This plate covers the lock on the keyhole side of a handcuff and forms half of the ring's fixed arm. Datum: middle of the hinge, x along it, y toward the ring.

- Swinging bow's rivet: 3 mm, at (0, 107).
- Case rivets: 2.6 mm, at (±20, 7.5) and (±24.4, 31.5). Pawl pin's end: 2.5 mm, at (17, 29.8).
- Links: 3.5 mm thick, at x = 0 and ±12.2. They turn on an axis at y = 8 and swing a quarter turn out through the plate.
- Key at (−17.5, 26.8): 3.7 mm barrel, bit 1.4 mm thick reaching 4 mm toward +y. The plate is its upper bearing.
- The bow runs 0.08 mm beneath, with a groove 2.9 wide and 1 deep at 70.8 mm from its rivet. Hold it there against moving toward the rivet; at the tightest notches the opposite plate alone does so.
- Wrist room: to x = 35 at y = 72.

It carries 550 N between bow rivet and case rivets, more at the first notch. Rain and sweat; 50,000 a year.

Cover and arm are one flat blank, so no joint lies between them. The arm is 11.5 mm wide and 2 mm thick, its middle 41.75 mm off the line of load: 550 × 41.75 / (2 × 11.5² / 6) = 520 MPa. The arm's curve adds an eighth to that at the inner edge, and the direct pull 550 / (2 × 11.5) = 24 MPa: about 610 MPa in all. Soft steel would bend, so I take C45 hardened to 43 HRC, which yields near 1,200 MPa and leaves room for the first notch.

The press pierces and blanks it and pushes in a dent 2.4 mm wide and 0.8 mm high, which holds the bow by its groove. Three 4.2 mm slots run to y = 14.7 so that the links can swing through. The keyhole's throat is 4 mm, a close bearing for the barrel, with a countersunk 5 mm mouth that leads the key in and a 2 mm slot for the bit. The outer rim is rounded to 0.5 mm for the wrist. Black oxide and oil hold off rust.

CAD program (FreeCAD, mm):

```python
"""Front cheek right.

z = 0 lies halfway through the lock; the plate rests on a 2.2 mm spacer above it, its outer face up.
"""

from math import cos, radians, sin, sqrt, tan
import FreeCAD as App
import Part
from FreeCAD import Vector

CHEEK_T, SPACER_T = 2, 2.2
EDGE_R = 0.5
FACE_Z = SPACER_T + CHEEK_T
PLAY, PIVOT_FIT = 0.2, 0.1  # of pins and rivets in their holes, and of the pivot rivet, which must load both cheeks alike
CASE_W, CASE_Y, CASE_R = 48, 3, 4.5
FLARE_Y, FLARE_ANGLE, FLARE_R = 18, 16, 15
THROAT_R, NOSE_R = 68, 4.5
RIVETS = [Vector(side * x, y, 0) for x, y in ((20, 7.5), (24.4, 31.5)) for side in (-1, 1)]
PIVOT = Vector(0, 107, 0)
ARM_W, ARM_X, ARM_Y = 11.5, 36, 72.5
ARM_TIP_R, ARM_ROOT_R, BOSS_R = 29, 35.5, 6.5
BLEND_R, THROAT_BLEND_R = 5, 20
GUIDE_R, DENT_ANGLE = 70.8, -14
DENT_SPAN, DENT_W, DENT_H, DENT_DRAFT = 1.5, 2.4, 0.8, 5  # the span in degrees, between the centres of its round ends
LINK_PITCH = 12.2
LINK_XS = (-LINK_PITCH, 0, LINK_PITCH)
SLOT_W, SLOT_END, SLOT_R, FINGER_R = 4.2, 14.7, 0.5, 0.8
RIVET_D = 2.6
PIVOT_TAIL_D = 3
PAWL_PIN = Vector(17, 29.8, 0)
PAWL_PIN_D = 2.5
POST = Vector(-17.5, 26.8, 0)
KEYHOLE_D, KEYWAY_W, KEYWAY_L = 5, 2, 5
KEY_THROAT_D = 4  # below its countersunk mouth the keyhole bears the barrel and spares the lock's thin post, which stands in the barrel's bore
UP = Vector(0, 0, 1)


def swung(radius, angle):
    """A point at this radius from the bow's pivot, so many degrees from the centre line."""
    return PIVOT + Vector(sin(radians(angle)), -cos(radians(angle)), 0) * radius


def toward(center, radius, point):
    """The point at this radius from a centre, in the direction of another point."""
    return center + (point - center).normalize() * radius


def arc(center, start, end):
    """The shorter arc round a centre."""
    middle = toward(center, (start - center).Length, (start + end) * 0.5)
    return Part.Arc(start, middle, end).toShape()


def meet(lower, lower_r, upper, upper_r):
    """The point at these distances from two centres, on the right of the line up from one to the other."""
    way = upper - lower
    d = way.Length
    along = (lower_r**2 - upper_r**2 + d**2) / (2 * d)
    aside = sqrt(lower_r**2 - along**2)
    return lower + way * (along / d) + Vector(way.y, -way.x, 0) * (aside / d)


def flare_blend(offset, center, distance):
    """The centre of a blend on the right flare, and the point where it touches the flare.

    It lies this far outside the flare and at this distance from the given centre.
    """
    a = radians(FLARE_ANGLE)
    along, out = Vector(sin(a), cos(a), 0), Vector(cos(a), -sin(a), 0)
    foot = Vector(CASE_W / 2, FLARE_Y, 0) + out * offset
    rel = foot - center
    b = rel.dot(along)
    blend = foot + along * (-b - sqrt(b**2 - rel.dot(rel) + distance**2))
    return blend, blend - out * offset


def corners(solid, points):
    """The plate's upright edges at these points."""
    middles = [Vector(x, y, SPACER_T + CHEEK_T / 2) for x, y in points]
    return [
        edge
        for edge in solid.Edges
        if any((edge.CenterOfMass - middle).Length < 0.001 for middle in middles)
    ]


def cheek_plate():
    """The cheek without its holes, its edges still sharp."""
    # The lock case with its link slots
    nose, nose_end = [
        Vector(-p.x, p.y, 0) for p in flare_blend(-NOSE_R, PIVOT, THROAT_R + NOSE_R)
    ]
    tip, root = Vector(ARM_X - ARM_TIP_R, ARM_Y, 0), Vector(ARM_X - ARM_ROOT_R, ARM_Y, 0)
    tip_outer, root_outer = ARM_TIP_R + ARM_W, ARM_ROOT_R + ARM_W
    elbow, elbow_start = flare_blend(BLEND_R, root, root_outer + BLEND_R)
    case = [(-CASE_W / 2, FLARE_Y), (-CASE_W / 2, CASE_Y)]
    for x in LINK_XS:
        left, right = x - SLOT_W / 2, x + SLOT_W / 2
        case += [(left, CASE_Y), (left, SLOT_END), (right, SLOT_END), (right, CASE_Y)]
    case += [(CASE_W / 2, CASE_Y), (CASE_W / 2, FLARE_Y)]
    edges = Part.makePolygon(
        [nose_end] + [Vector(x, y, 0) for x, y in case] + [elbow_start]
    ).Edges

    # The arm and the boss round the pivot, then the throat
    boss_top = meet(tip, tip_outer + BLEND_R, PIVOT, BOSS_R + BLEND_R)
    boss_bottom = meet(tip, ARM_TIP_R - BLEND_R, PIVOT, BOSS_R + BLEND_R)
    throat = meet(root, ARM_ROOT_R - THROAT_BLEND_R, PIVOT, THROAT_R - THROAT_BLEND_R)

    elbow_end = toward(root, root_outer, elbow)
    arm_outer = Vector(ARM_X + ARM_W, ARM_Y, 0)
    top_start = toward(tip, tip_outer, boss_top)
    top_end = toward(PIVOT, BOSS_R, boss_top)
    bottom_start = toward(PIVOT, BOSS_R, boss_bottom)
    bottom_end = toward(tip, ARM_TIP_R, boss_bottom)
    arm_inner = Vector(ARM_X, ARM_Y, 0)
    throat_start = toward(root, ARM_ROOT_R, throat)
    throat_end = toward(PIVOT, THROAT_R, throat)
    nose_start = toward(PIVOT, THROAT_R, nose)
    edges += [
        arc(elbow, elbow_start, elbow_end),
        arc(root, elbow_end, arm_outer),
        arc(tip, arm_outer, top_start),
        arc(boss_top, top_start, top_end),
        Part.Arc(top_end, PIVOT - Vector(BOSS_R, 0, 0), bottom_start).toShape(),
        arc(boss_bottom, bottom_start, bottom_end),
        arc(tip, bottom_end, arm_inner),
        arc(root, arm_inner, throat_start),
        arc(throat, throat_start, throat_end),
        arc(PIVOT, throat_end, nose_start),
        arc(nose, nose_start, nose_end),
    ]
    face = Part.Face(Part.Wire(edges))
    solid = face.translated(UP * SPACER_T).extrude(UP * CHEEK_T)

    # The rounded corners
    slot_sides = [x + side * SLOT_W / 2 for x in LINK_XS for side in (-1, 1)]
    for radius, points in (
        (FLARE_R, [(-CASE_W / 2, FLARE_Y), (CASE_W / 2, FLARE_Y)]),
        (CASE_R, [(-CASE_W / 2, CASE_Y), (CASE_W / 2, CASE_Y)]),
        (FINGER_R, [(x, CASE_Y) for x in slot_sides]),
        (SLOT_R, [(x, SLOT_END) for x in slot_sides]),
    ):
        solid = solid.makeFillet(radius, corners(solid, points))
    return solid


def dent(z):
    """The guide's bump, standing inward from height z; the pit in the cheek's outer face has the same shape."""
    start, end = DENT_ANGLE - DENT_SPAN / 2, DENT_ANGLE + DENT_SPAN / 2
    half = DENT_W / 2
    low_half = half - DENT_H * tan(radians(DENT_DRAFT))
    low = z - DENT_H

    section = [
        (GUIDE_R - low_half, low),
        (GUIDE_R - half, z),
        (GUIDE_R + half, z),
        (GUIDE_R + low_half, low),
    ]
    points = [PIVOT + Vector(r, 0, height) for r, height in section]
    band = Part.Face(Part.makePolygon(points + points[:1])).revolve(PIVOT, UP, DENT_SPAN)
    band = band.rotated(PIVOT, UP, start - 90)

    ends = []
    for angle, turn in ((start, start + 90), (end, end - 90)):
        center = swung(GUIDE_R, angle) + UP * low
        cone = Part.makeCone(low_half, half, DENT_H, center, UP, 180)
        ends.append(cone.rotated(center, UP, turn))
    return band.multiFuse(ends).removeSplitter()


def hole(point, diameter):
    return Part.makeCylinder(diameter / 2, CHEEK_T, point + UP * SPACER_T)


plate = cheek_plate()
outer_face = max(plate.Faces, key=lambda face: face.CenterOfMass.z)
cheek = plate.makeFillet(EDGE_R, outer_face.Edges)

holes = [hole(PIVOT, PIVOT_TAIL_D + PIVOT_FIT), hole(PAWL_PIN, PAWL_PIN_D + PLAY)]
holes += [hole(rivet, RIVET_D + PLAY) for rivet in RIVETS]

mouth_h = (KEYHOLE_D - KEY_THROAT_D) / 2
keyway_l = KEYWAY_L - KEYWAY_W / 2  # to the centre of its round end
holes += [
    hole(POST, KEY_THROAT_D),
    Part.makeCone(KEY_THROAT_D / 2, KEYHOLE_D / 2, mouth_h, POST + UP * (FACE_Z - mouth_h)),
    Part.makeBox(KEYWAY_W, keyway_l, CHEEK_T, POST + Vector(-KEYWAY_W / 2, 0, SPACER_T)),
    hole(POST + Vector(0, keyway_l, 0), KEYWAY_W),
]
for tool in holes:
    cheek = cheek.cut(tool)

result = cheek.fuse(dent(SPACER_T)).cut(dent(FACE_Z)).removeSplitter()
Part.show(result)
```
